Supply gas enters a pump's valve body from a hollow cap bolted to its front. This part seals that joint. Origin on the valve's axis, x along it, y up; all positions also apply at -x.

- The cap's outline runs round circles (x, y, radius): (0, -71, 10), (7, -52, 14), (22, -40, 8), (27, -22.5, 12.5), (16, 16, 20), (13, 34, 22), with hollow curves at (29, -53, 6) and (44, -9, 8).
- Lands on the cap, 15 mm across, surround the screws at (13, 34) and (27, -22.5) and hold the joint at 0.8 mm.
- An M8 screw passes at (0, -71).
- The body takes gas through 8 mm holes at (26, ±5) and a 5 mm hole at (0, -19).
- Natural gas with traces of oil, 8.6 bar.
- 2,000 a year.

The lands fix the gap at 0.8 mm, so a 1 mm sheet is squeezed by 20% however hard the screws through them are pulled. Nitrile stands the oil in the gas, and a steel-rule die cuts the whole outline and all openings in one stroke.

The sheet covers the full face of the cap and is opened only where something passes. Over the hollow of the cap, supply pressure then presses the rubber onto the valve body.

Each pair of 8 mm gas holes shares one slot, 8 mm wide with its end centres 10 mm apart. Two separate holes would leave a 2 mm strip of rubber in the gas stream, with nothing behind it in the hollow cap. The pilot's feed has its own 5 mm hole.

Round the four lands the holes are 15.5 mm, so no rubber is caught under the metal. The M8 screw has a 9 mm hole. It has no land, so only the rubber stops it, and pulled hard it would crush the sheet there well past 20%. Pull it only until the gap at the cap's lower end is 0.8 mm too, and secure it with threadlocker.

The model, in FreeCAD:

```python
"""Inlet gasket."""

from math import acos, atan2, cos, hypot, sin
import FreeCAD as App
import Part
from FreeCAD import Vector

CLEAR = {6: 6.6, 8: 9, 10: 11}
GASKET = 1
LIMITER_D = 15  # metal round the valve screws sets the gasket's squeeze and takes their 17 Nm


def pair(x, y):
    return [(x, y), (-x, y)]


UPPER = (13, 34)
LOWER = (27, -22.5)
TAIL_Y = -71
VALVE_SCREWS = pair(*UPPER) + pair(*LOWER)
CROWN = [(*LOWER, 12.5), (44, -9, -8), (16, 16, 20), (*UPPER, 22)]
CAP_EDGE = [(0, TAIL_Y, 10), (7, -52, 14), (29, -53, -6), (22, -40, 8), *CROWN]
WAY_D = 8
TWIN = 5
FEED_Y = -19
FEED_D = 5
PORT_PITCH = 13


def belt(circles):
    """The outline that runs anticlockwise round circles (x, y, r), hollow where r is negative."""
    circles = [*circles, *[(-x, y, r) for x, y, r in reversed(circles) if x]]
    following = circles[1:] + circles[:1]
    spans = []
    for (ax, ay, ra), (bx, by, rb) in zip(circles, following):
        dx, dy = bx - ax, by - ay
        angle = atan2(dy, dx) - acos((ra - rb) / hypot(dx, dy))
        nx, ny = cos(angle), sin(angle)
        spans.append((Vector(ax + nx * ra, ay + ny * ra, 0), Vector(bx + nx * rb, by + ny * rb, 0)))
    edges = []
    for (start, end), (onward, _), (x, y, r) in zip(spans, spans[1:] + spans[:1], following):
        centre = Vector(x, y, 0)
        outward = (end - centre) + (onward - centre)
        outward.normalize()
        edges.append(Part.LineSegment(start, end).toShape())
        edges.append(Part.Arc(end, centre + outward * abs(r), onward).toShape())
    return Part.Wire(edges)


def disc_hole(x, y, d):
    return Part.makeCylinder(d / 2, GASKET + 2, Vector(x, y, -1))


def slot_hole(x, y):
    r = WAY_D / 2
    a = Vector(x + r, y - TWIN, -1)
    b = Vector(x + r, y + TWIN, -1)
    c = Vector(x - r, y + TWIN, -1)
    d = Vector(x - r, y - TWIN, -1)
    outline = Part.Wire([
        Part.LineSegment(a, b).toShape(),
        Part.Arc(b, Vector(x, y + TWIN + r, -1), c).toShape(),
        Part.LineSegment(c, d).toShape(),
        Part.Arc(d, Vector(x, y - TWIN - r, -1), a).toShape(),
    ])
    return Part.Face(outline).extrude(Vector(0, 0, GASKET + 2))


holes = [disc_hole(x, y, LIMITER_D + 0.5) for x, y in VALVE_SCREWS]
holes.append(disc_hole(0, FEED_Y, FEED_D))
holes += [slot_hole(x, y) for x, y in pair(2 * PORT_PITCH, 0)]
holes.append(disc_hole(0, TAIL_Y, CLEAR[8]))

result = Part.Face(belt(CAP_EDGE)).extrude(Vector(0, 0, GASKET)).cut(holes)
Part.show(result)
```
